A pump's crankshaft passes out through an opening on each side of the crankcase. The part wanted closes one opening, holds the bearing there and keeps the oil in. Take the face that seats on the crankcase as zero, outward positive.

- Crankcase: 88 mm bore, 28 mm deep, in a flat face 120 mm across with eight M8 threads on a 105 mm circle. Shims go between the two.
- Bearing cup: 72 mm outside, 15 mm wide, its outer face at −1.75 mm.
- Shaft: 35 mm diameter out to +16 mm, turning at 1,500 rpm.
- A shaft guard may be screwed to two opposite M8 threads. It leaves a 60.5 mm circle free round the shaft, widening to 63 mm at its mouth.
- Radial load from the bearing: up to 8.45 kN from the plungers.
- It must come off for shim changes.
- Oil inside; rain and spray outside.
- Needed: 3,000 a year.

The bearing must sit true to the crankcase bore, so one spigot does both jobs: 87.95 mm outside to fit the case, 72 mm inside for the cup. Spigot and bearing seat are turned in one chucking. The cup presses on its seat with 8,450 / (72 × 15) = 7.8 MPa, which cast A356 aluminium carries. At 3,000 a year a casting die is worth having, and the walls are drafted for it.

The spigot is 20 mm long and holds the whole cup plus a lead-in. An O-ring in a 2 mm deep groove seals it to the case. The wall left under the groove is 6 mm.

A 35 × 50 × 8 lip seal sits from 5 to 13 mm outside the seat. That is beyond the 8 mm flange, so a 60 mm hub rises another 8 mm round it. Eight 9 mm holes match the threads. Two shallow notches under the rim take a lever when the cover has to come off.

CAD program (CadQuery, mm):

```python
"""Bearing cover."""

from math import radians, tan
import cadquery as cq

DRAFT = 2
SKIM = 1  # stock that is machined off the casting's seat
LEAD = 1
SEAL_LEAD = 1.5  # length of the lead-in that a seal passes
FLARE = 2 * SEAL_LEAD * tan(radians(30))  # a bore's mouth is that much wider for it
RUN = 0.05
CLEAR = {6: 6.6, 8: 9, 10: 11}
BOSS_D = 120
BOSS_Y = 88.5
SPIGOT_D = 88
SHIM_T, COVER_T, COVER_PCD, HUB_D, HUB_H, NOTCH = 0.5, 8, 105, 60, 8, (10, 12, 3.2)
NOTCH_X, NOTCH_DEPTH = BOSS_D / 2 + 3, 2
SPIGOT_L, COVER_GROOVE = 20, (9, 3.15, 2)  # groove: from the flange, width, depth
BEARING_D = 72
BEARING_T = 18.25
SHAFT_SEAL_D, SHAFT_SEAL_W, SHAFT_SEAL_Z, CUP_RELIEF_D, LIP_D = 50, 8, 5, 63, 38
COLLAR_Y = 69

CUP_Z = COLLAR_Y + BEARING_T - BOSS_Y - SHIM_T  # the bearing cup's shoulder, from the cover's seat
# the bore with its two lead-ins, as (diameter, z) corners
COVER_SEATS = [(BEARING_D + FLARE, -SPIGOT_L), (BEARING_D, SEAL_LEAD - SPIGOT_L),
               (BEARING_D, CUP_Z), (CUP_RELIEF_D, CUP_Z), (CUP_RELIEF_D, 1),
               (SHAFT_SEAL_D + FLARE, 1), (SHAFT_SEAL_D, 1 + SEAL_LEAD),
               (SHAFT_SEAL_D, SHAFT_SEAL_Z + SHAFT_SEAL_W), (LIP_D, SHAFT_SEAL_Z + SHAFT_SEAL_W),
               (LIP_D, COVER_T + HUB_H)]

# flange and hub; the flange's draft starts at the casting's face, SKIM below the seat
cover = (
    cq.Workplane("XY")
    .circle(BOSS_D / 2 - SKIM * tan(radians(DRAFT)))
    .extrude(COVER_T, taper=DRAFT)
    .union(cq.Workplane("XY", origin=(0, 0, COVER_T)).circle(HUB_D / 2).extrude(HUB_H, taper=3))
)
cover = (
    cover.edges("%CIRCLE")
    .filter(lambda e: e.Center().z > COVER_T / 2)
    .fillet(1.5)
)

at, width, depth = COVER_GROOVE
spigot = SPIGOT_D - RUN
turned = cq.Workplane("XY").circle(spigot / 2).extrude(-SPIGOT_L).faces("<Z").edges().chamfer(LEAD)
groove = (
    cq.Workplane("XY", origin=(0, 0, -at - width))
    .circle(SPIGOT_D / 2 + 1)
    .circle(SPIGOT_D / 2 - depth)
    .extrude(width)
)
bore = (
    cq.Workplane("XZ")
    .polyline([(0, -SPIGOT_L), *[(d / 2, z) for d, z in COVER_SEATS], (0, COVER_T + HUB_H)])
    .close()
    .revolve(360, (0, 0, 0), (0, 1, 0))
)
holes = (
    cq.Workplane("XY")
    .polarArray(COVER_PCD / 2, 0, 360, 8)
    .circle(CLEAR[8] / 2)
    .extrude(COVER_T + HUB_H)
)
# prying notches
notches = (
    cq.Workplane("XY")
    .pushPoints([(-NOTCH_X, 0), (NOTCH_X, 0)])
    .rect(NOTCH[0], NOTCH[1])
    .extrude(NOTCH_DEPTH)
    .edges("|Z")
    .fillet(NOTCH[2])
)

result = cover.union(turned).cut(groove).cut(bore).cut(holes).cut(notches)
```
